Each end of a tubular guide link has to take a screwed rod end, and this piece joins the two. The tube is 75 mm outside with a 6 mm wall, sawn square and of weldable steel. The rod end has an M36 × 3 shank; at its nominal setting 40 mm of it lies inside your piece, measured from the outer face, and it must be able to go further in for adjustment. A thin nut, 55 mm across flats, locks against that face. The link carries 56 kN, pushing and pulling, and reverses throughout the show. Nothing may stand out beyond the tube's diameter except the weld. Indoors. We make six a year.

Everything here is round and on one axis, so the plug is turned from S355 bar, which welds to the tube.

A 15 mm collar of 75 mm diameter faces the tube's end across a 2 mm weld gap. Behind it a 62 mm spigot, 35 mm long, reaches 33 mm into the 63 mm bore and centres the plug for welding; a 2 mm chamfer starts it.

The pull has only the weld, which needs a groove. With collar and tube flush and square, a bead on that closed joint would reach perhaps 3 mm into the 6 mm wall, which gives 56,000/(π × 72 × 3) = 83 MPa, reversing, over an unfused root where cracks start. So the collar's edge towards the tube has a 6 mm × 45° chamfer. The tube is tacked 2 mm off the collar, which the rod end's adjustment takes up, and welded all round down to the spigot, which backs the root. That weld carries both push and pull through the full wall, at 56,000/(π × 69 × 6) = 43 MPa.

The M36 × 3 thread runs right through all 50 mm, so the shank can go 10 mm past its nominal 40 mm, and on into the hollow tube. Over 40 mm the thread shears at about 56,000/(0.5 × π × 34 × 40) = 26 MPa, low enough for a reversing load.

The outer face is turned flat as the lock nut's seat, wider than the nut, with a 1 mm chamfer at its rim.

The model, in build123d:

```python
"""Link plug. Threaded M36 x 3 right through; the collar's face lies at z = 0."""

from build123d import *

LINK_D, LINK_WALL = 75, 6
SHANK = (36, 3)
PLUG_COLLAR = 15
PLUG_LENGTH = 50
PLUG_PLAY = 1
PLUG_EDGE = 1
PLUG_LEAD = 2


def turned(points):
    """A piece revolved about Z from (radius, z) points."""
    with BuildPart() as part:
        with BuildSketch(Plane.XZ):
            with BuildLine():
                Polyline(*points, close=True)
            make_face()
        revolve(axis=Axis.Z)
    return part.part


SPIGOT_D = LINK_D - 2 * LINK_WALL - PLUG_PLAY

bore, collar, spigot = SHANK[0] / 2, LINK_D / 2, SPIGOT_D / 2

result = turned([(bore, 0), (collar - PLUG_EDGE, 0), (collar, PLUG_EDGE),
               (collar, PLUG_COLLAR - LINK_WALL), (collar - LINK_WALL, PLUG_COLLAR),  # weld chamfer, as deep as the tube's wall
               (spigot, PLUG_COLLAR), (spigot, PLUG_LENGTH - PLUG_LEAD), (spigot - PLUG_LEAD, PLUG_LENGTH), (bore, PLUG_LENGTH)])
```
